In our rover a swinging bar hangs beneath a 2 mm aluminium frame sheet. An M5 axle passes down through the sheet and clamps up with as much as 3 kN. Design the piece between sheet and nut that the bar turns on, so that the clamp never pinches the bar.

Take the sheet's underside as zero and measure down. The bar has a bronze bush with an 8.00 mm bore. The bush is 5.4 mm long and starts at 2.3 mm. A 1.2 mm washer and the nut follow below your piece. A plastic floor at 9.5 mm is open only round the nut, so the washer must stay above it.

The bar pushes sideways with up to 200 N and swings ±5.3°. Rain and dust reach the joint. 200 a year.

The clamp force must go past the bush, so this is a stepped sleeve that is slightly longer than what turns on it. Its journal is 7.95 mm across and 5.6 mm long, which leaves the bush 0.05 mm on the diameter and 0.2 mm endways.

Above the journal, a 14 mm flange 2.2 mm thick sets the bar's height and spreads the load on the thin sheet. The whole piece is 7.8 mm long, so the washer below it ends at 9.0 mm, clear of the floor.

The 5.1 mm bore fits the axle closely. The smallest section is the chamfered lower end, with 22 mm², so 3 kN gives 136 MPa. Stainless 303 bears that, resists rust under the bronze, and turns easily. The sleeve is turned, parted off and faced to length.

CAD program (FreeCAD, mm):

```python
"""Beam sleeve. Its lower end, on the washer, is at z = 0, and the sheet's underside at z = 7.8, with z upward.

BEAM_Z, DECK_TOP and the heights worked out from them are measured from the ground under the rover.
"""

import FreeCAD as App
import Part
from FreeCAD import Vector

BEAM_Z = 188.5
BEAM_T = 5
SHEET = 2
DECK_TOP = 200
DECK_Z = DECK_TOP - SHEET
BRIDGE_Z = DECK_Z - SHEET
BUSH_ID = 8
BUSH_H = 5.4
BUSH_Z = BEAM_Z - (BUSH_H - BEAM_T) / 2
SLEEVE_Z = BUSH_Z - 0.1


def section(points):
    """A half section (radius, height) to revolve about z."""
    corners = [Vector(r, 0, z) for r, z in points]
    return Part.Face(Part.makePolygon(corners + corners[:1]))


SLEEVE_H, SLEEVE_R = BRIDGE_Z - SLEEVE_Z, BUSH_ID / 2 - 0.025
BEAM_SLEEVE = [(2.55, 0), (SLEEVE_R - 0.3, 0), (SLEEVE_R, 0.3), (SLEEVE_R, BUSH_H + 0.2), (7, BUSH_H + 0.2), (7, SLEEVE_H), (2.55, SLEEVE_H)]

result = section(BEAM_SLEEVE).revolve(Vector(0, 0, 0), Vector(0, 0, 1), 360)
Part.show(result)
```
